A small motor's painted aluminium housing can reach nearly 100 °C, and whoever reaches into the machine must be warned by a triangular sign that is seen at a glance. It goes on a flat side face 33 mm long and 18 mm high, must not lift at its edges in years of warm running, and is needed 10,000 times a year.

The 18 mm height of the flat decides the size. I draw an equilateral triangle with sides of 17.8 mm; with its corners rounded it measures 16.8 by 14.7 mm. That leaves more than 3 mm of the height free in total, so the label can be stuck on by hand without running over an edge.

Self-adhesive polyester film suits the heat and the paint, and yellow is the colour people expect of a warning; the symbol still has to be printed on it. At 0.1 mm it follows the face and offers little edge to catch. Sharp 60° tips would be the first places to peel, so each has a radius of 0.7 mm. A steel-rule die cuts the outline from a strip, which is cheap tooling for such a plain shape.

The model, in build123d:

```python
"""Label."""

from math import radians, sin
from build123d import *

label_side = 17.8
label_r = 0.7
label_t = 0.1


def outline(*points):
    """A polygon on Plane.XY from (x, y) or (x, y, corner radius) points."""
    with BuildSketch() as shape:
        with BuildLine():
            Polyline(*[p[:2] for p in points], close=True)
        make_face()
        for x, y, r in (p for p in points if len(p) == 3):
            fillet(shape.vertices().sort_by_distance((x, y, 0))[0], r)
    face = shape.face()
    return face if face.normal_at().Z > 0 else -face


# Yellow film, without its print
height = label_side * sin(radians(60))
with BuildPart() as label:
    extrude(outline((-label_side / 2, 0, label_r), (label_side / 2, 0, label_r), (0, height, label_r)), amount=label_t)

result = label.part
```
